Please design the body between the two end castings of a 1 kW servo motor. It holds the stator and sheds about 55 W of winding heat to still air.

Measure from its front face. The front casting enters with an 82 mm spigot, 5 mm long. The rear casting seats at 89.5 mm with an 83 mm spigot, 3.8 mm long. Both spigots carry O-rings. The stator core is 83.1 mm across, goes into the heated body from the rear, and lies from 15.5 to 84.5 mm. Its potted front end is 76.4 mm across.

Four M4 bolts run the full length, 47.3 mm from the axis, at 30° left of the top, seen from the front, and every 90° from there. A 4 × 6 mm pin at 80 mm, on the bottom centreline, must reach in to 39 mm from the axis. It takes 9.55 N m when the frame is hot.

Stay inside a 90 mm square. The motor must be IP67. We build 12,000 a year.

The section is the same from end to end, so I extrude it in 6063-T6, saw it, then face and bore both ends and paint it. The four bolt holes come with the extrusion.

The outside is an 89 mm circle with four flat lands reaching the 90 mm square. The lands give the bolts metal to pass through. Each has eight grooves, 2 mm wide and about 1 to 4.5 mm deep, cut down to the circle. They save about 40 g and lengthen the outline by about 45%, but air hardly moves in gaps so narrow, so I count only the plain outline, about 0.03 m². In still air that sheds about 14 W/m²K, or 25 W at 60 K above the room: the body alone misses the 55 W by 30 W. No outline inside the 90 mm square cures this: 55 W takes about 0.065 m², and the full square has only 0.032 m². The lead engineer must therefore choose. Either the motor is rated on a metal mounting that takes the rest through the front casting, such as an aluminium plate 300 mm square and 10 mm thick, or its continuous torque is cut to about two thirds, where the winding makes only 25 W. I advise the mounting, which keeps the 1 kW.

The extruded bore is 80 mm. Boring to 83 mm from the rear stops at 15.5 mm, and the 1.5 mm step left there is the stator's stop. An undercut, 1 mm wide, lets the core sit flat against it. The wall round the stator is 3 mm, or 2.7 mm at the undercut, and the bolt holes keep about 1.4 mm beside them.

The pin's hole is reamed to 3.97 mm, so the pin presses in and closes it. On the bottom centreline it falls between the grooves, where the wall is 3.5 mm.

CAD program (build123d, mm):

```python
"""Frame. It runs along z from its front face at 0; x is up, and y is to the right as seen from the front."""

from math import cos, radians, sin
from build123d import *

LEAD = 0.4
CLEAR = {2.5: 2.9, 3: 3.4, 4: 4.5, 6: 6.6}
SQUARE = 90
FLANGE_T = 10
TIE_R, TIE_ANGLE = 47.3, -30
FRONT_SPIGOT_D = 82
FRONT_SPIGOT_L = 5
FRAME_L, FRAME_D, LAND_W = 89.5, 89, 54.6
FLUTES, FLUTE_W, FLUTE_FIRST, FLUTE_PITCH = 4, 2, 6.5, 4  # on each half of a land
LAND_EDGE, LAND_ROOT, FIN_EDGE = 0.8, 1.5, 0.35
EXTRUDED_BORE, SHOULDER_RELIEF = 80, (1, 0.3)  # what is left of it stops the stator; the undercut there, wide and deep
STACK_AT = 25.5
STATOR_D = 83
PIN_L = 6
PIN_HOLE = 3.97
PIN_AT = 90


def polar(r, angle):
    return r * cos(radians(angle)), r * sin(radians(angle))


def circle_of(r, count, first=0):
    return [polar(r, first + k * 360 / count) for k in range(count)]


TIE_HOLES = circle_of(TIE_R, 4, TIE_ANGLE)
PIN_SEAT = (-SQUARE / 2, 0, PIN_AT - FLANGE_T)


def seat(d, mouth, floor, inner, lead=LEAD):
    """From the mouth's chamfer along the bore and in over its floor."""
    return [(d / 2 + lead, mouth), (d / 2, mouth + (lead if floor > mouth else -lead)), (d / 2, floor), (inner, floor)]


FRAME_REAR = seat(STATOR_D, FRAME_L, STACK_AT - FLANGE_T, EXTRUDED_BORE / 2)
FRAME_FRONT = seat(FRONT_SPIGOT_D, 0, FRONT_SPIGOT_L + 1, EXTRUDED_BORE / 2)
FRAME_RELIEF = (STATOR_D / 2, STATOR_D / 2 + SHOULDER_RELIEF[1], STACK_AT - FLANGE_T, STACK_AT - FLANGE_T + SHOULDER_RELIEF[0])


def outline(points, plane=Plane.XZ, corner=0):
    with BuildSketch(plane) as sketch:
        with BuildLine():
            Polyline(*points, close=True)
        make_face()
        if corner:
            fillet(sketch.vertices(), corner)
    return sketch.sketch


def band(r0, r1, z0, z1):
    return outline([(r0, z0), (r1, z0), (r1, z1), (r0, z1)])


def frame_section():
    def between_flutes(vertex):
        return min(abs(vertex.X), abs(vertex.Y)) < FLUTE_FIRST + FLUTES * FLUTE_PITCH

    with BuildSketch() as section:
        with PolarLocations(0, 2, 0, 180):
            RectangleRounded(SQUARE, LAND_W, LAND_EDGE)
        with PolarLocations(0, 4):
            with Locations(*[(SQUARE / 2, side * (FLUTE_FIRST + k * FLUTE_PITCH)) for k in range(FLUTES) for side in (1, -1)]):
                Rectangle(SQUARE / 4, FLUTE_W, mode=Mode.SUBTRACT)
        Circle(FRAME_D / 2)
        fillet(section.vertices().filter_by(between_flutes), FIN_EDGE)
        fillet([v for v in section.vertices() if Vector(v).length < FRAME_D / 2 + 0.01 and not between_flutes(v)], LAND_ROOT)
        Circle(EXTRUDED_BORE / 2, mode=Mode.SUBTRACT)
        with Locations(*TIE_HOLES):
            Circle(CLEAR[4] / 2, mode=Mode.SUBTRACT)
    return section.sketch


with BuildPart() as frame:
    extrude(frame_section(), amount=FRAME_L)
    for contour in (FRAME_REAR, FRAME_FRONT):
        revolve(outline([(0, contour[0][1]), *contour[:3], (0, contour[2][1])]), Axis.Z, mode=Mode.SUBTRACT)
    revolve(band(0, *FRAME_RELIEF[1:]), Axis.Z, mode=Mode.SUBTRACT)
    with Locations(Pos(PIN_SEAT) * Rot(0, -90, 0)):
        Hole(PIN_HOLE / 2, PIN_L)

result = frame.part
```
